- Front wall of a writing box's lid, 460 mm wide outside.
- Seen with the lid upside down, the rim is 37.8 mm above the lid's outside at the front face and rises 7.1° inward.
- Top panel 7 mm thick; end walls 436 mm apart; 4.5 mm quarter-round brass in the outer edge and corners.
- A lock's link plate, 60 x 9 x 3 mm, sits mid-length, flush with the inner face and 0.4 mm proud of the rim. It carries up to 25 N. Its 2 x 12 mm wood screws are 24 mm either side of the middle and 6 mm outward of the inner face.
- A ledge glued inside, 8.6 mm below the rim, carries a writer's 50 N.
- Two catches hold up a 0.5 kg flap. Their pivots are 110 mm either side of the middle and 5 mm outward of the inner face. Each is 9 mm wide, 13 mm between end centres, and turns 90° from along the wall to inward. The stack is 3.8 mm deep, on a 2 x 12 mm screw.
- Needed: 200 a year.

Most of the work is in the rim. The catches need most of the wall's thickness: each pivot is 5 mm in from the inner face, and half a catch plus 0.5 mm of room takes another 5 mm. In a 12 mm wall that leaves 2 mm of wood outside to hide the recess.

The two catch recesses are 3.8 mm deep and follow the quarter turn, open to the inside. The link plate's recess is 2.6 mm deep, so the 3 mm plate stands 0.4 mm proud. It also opens inward and keeps 3 mm of wood in front. Pilot holes of 1.4 mm go 13 mm down for the 12 mm screws.

The wall is mahogany with its grain lengthwise, routed with the rim held on an angle fixture, then varnished. The ends are rebated 7.5 mm deep to lap the end walls, which leaves the corners free for brass.

The model, in FreeCAD:

```python
"""Lid front."""

import FreeCAD as App
import Part
from FreeCAD import Vector
from math import atan, cos, degrees, radians, sin, sqrt, tan

WIDTH, DEPTH, HEIGHT = 460, 256, 140
HINGE_Z, JOINT_Z = HEIGHT / 2, 102  # the lid joint, at the back and at the front
SLOPE = degrees(atan((JOINT_Z - HINGE_Z) / DEPTH))
GAP = 0.4  # between the shut rims
WALL = 12
TOP_PLY = 6
FIT = 0.2
PLAY = 0.5
INSIDE = WIDTH - 2 * WALL
REACH = (DEPTH - WALL) / cos(radians(SLOPE))  # along the rim, from the hinges to the inside of the front
EDGE = 4.5  # radius of the quarter round
INLAY = 1  # as thick as the top's veneer
RIM_SCREW = (2, 12)
PILOT = {2: 1.4, 2.2: 1.5, 2.5: 1.8}
PLATE_R = 2
CATCH_L = 13
CATCH_W = 9
CATCH_T = 1.5
PIVOT_HEAD_T = 1
WASHER_T = 0.5
WAVE_GAP = 0.8
PIVOT_L = PIVOT_HEAD_T + CATCH_T + WAVE_GAP
CATCH_DEPTH = PIVOT_L + WASHER_T
CATCHES = [(x, -REACH - CATCH_W / 2 - PLAY) for x in (110, -110)]
LINK_PLATE_L = 60
LINK_PLATE_W = 9
LINK_PLATE_T = 3
LINK_HOLES = [(x, -REACH - WALL / 2) for x in (-24, 24)]


def rim_z(y):
    """The height of the rim at a distance from the outside of the front."""
    slope = radians(SLOPE)
    return HEIGHT - HINGE_Z - (DEPTH - y) * tan(slope) - GAP / 2 / cos(slope)


def pilots(plane, points, screw, under):
    """Pilot holes for screws whose heads are level with plane, or stand on it."""
    depth = screw[1] + under
    holes = Part.makeCompound(
        [Part.makeCylinder(PILOT[screw[0]] / 2, depth, Vector(x, y, -depth)) for x, y in points]
    )
    holes.Placement = plane
    return holes


def catch_sweep(x, y):
    """The room in which a flap catch turns, on the lid's rim."""
    pivot, start, end = Vector(0, 0, 0), Vector(CATCH_L, 0, 0), Vector(0, CATCH_L, 0)
    middle = Vector(CATCH_L * sqrt(0.5), CATCH_L * sqrt(0.5), 0)
    sector = Part.Wire([
        Part.LineSegment(pivot, start).toShape(),
        Part.Arc(start, middle, end).toShape(),
        Part.LineSegment(end, pivot).toShape(),
    ])
    sweep = Part.Face(sector).makeOffset2D(CATCH_W / 2 + PLAY).extrude(Vector(0, 0, -CATCH_DEPTH))
    sweep.Placement = rim.multiply(App.Placement(Vector(x, y, 0), App.Rotation()))
    return sweep


def wall_blank(length, panel):
    """A wall, rebated for its panel and for the ends. Each joint leaves a corner for the brass."""
    profile = [(0, EDGE), (EDGE, EDGE), (EDGE, panel), (WALL, panel), (WALL, rim_z(WALL)), (0, rim_z(0))]
    outline = Part.makePolygon([Vector(-length / 2, y, z) for y, z in profile + profile[:1]])
    wall = Part.Face(outline).extrude(Vector(length, 0, 0))
    ends = [
        Part.makeBox(WALL, WALL - EDGE, HEIGHT, Vector(way * (INSIDE + WIDTH) / 4 - WALL / 2, EDGE, 0))
        for way in (-1, 1)
    ]
    return wall.cut(ends[0]).cut(ends[1])


# the plane's origin lies on the rim, square below the hinge line by half the gap
rim = App.Placement(
    Vector(
        0,
        DEPTH + GAP / 2 * sin(radians(SLOPE)),
        HEIGHT - HINGE_Z - GAP / 2 * cos(radians(SLOPE)),
    ),
    App.Rotation(Vector(1, 0, 0), SLOPE),
)

# the link plate stands proud by the gap, and carries the shut lid
link_plate = Part.makeBox(
    LINK_PLATE_L + FIT,
    WALL + LINK_PLATE_W + FIT / 2,
    LINK_PLATE_T - GAP,
    Vector(-(LINK_PLATE_L + FIT) / 2, -REACH - LINK_PLATE_W - FIT / 2, GAP - LINK_PLATE_T),
)
corners = [e for e in link_plate.Edges if abs(e.tangentAt(e.FirstParameter).z) > 0.9]
link_plate = link_plate.makeFillet(PLATE_R, corners)
link_plate.Placement = rim

result = wall_blank(WIDTH - 2 * EDGE, TOP_PLY + INLAY).cut(link_plate)
for x, y in CATCHES:
    result = result.cut(catch_sweep(x, y))
result = result.cut(pilots(rim, LINK_HOLES + CATCHES, RIM_SCREW, 1)).removeSplitter()
Part.show(result)
```
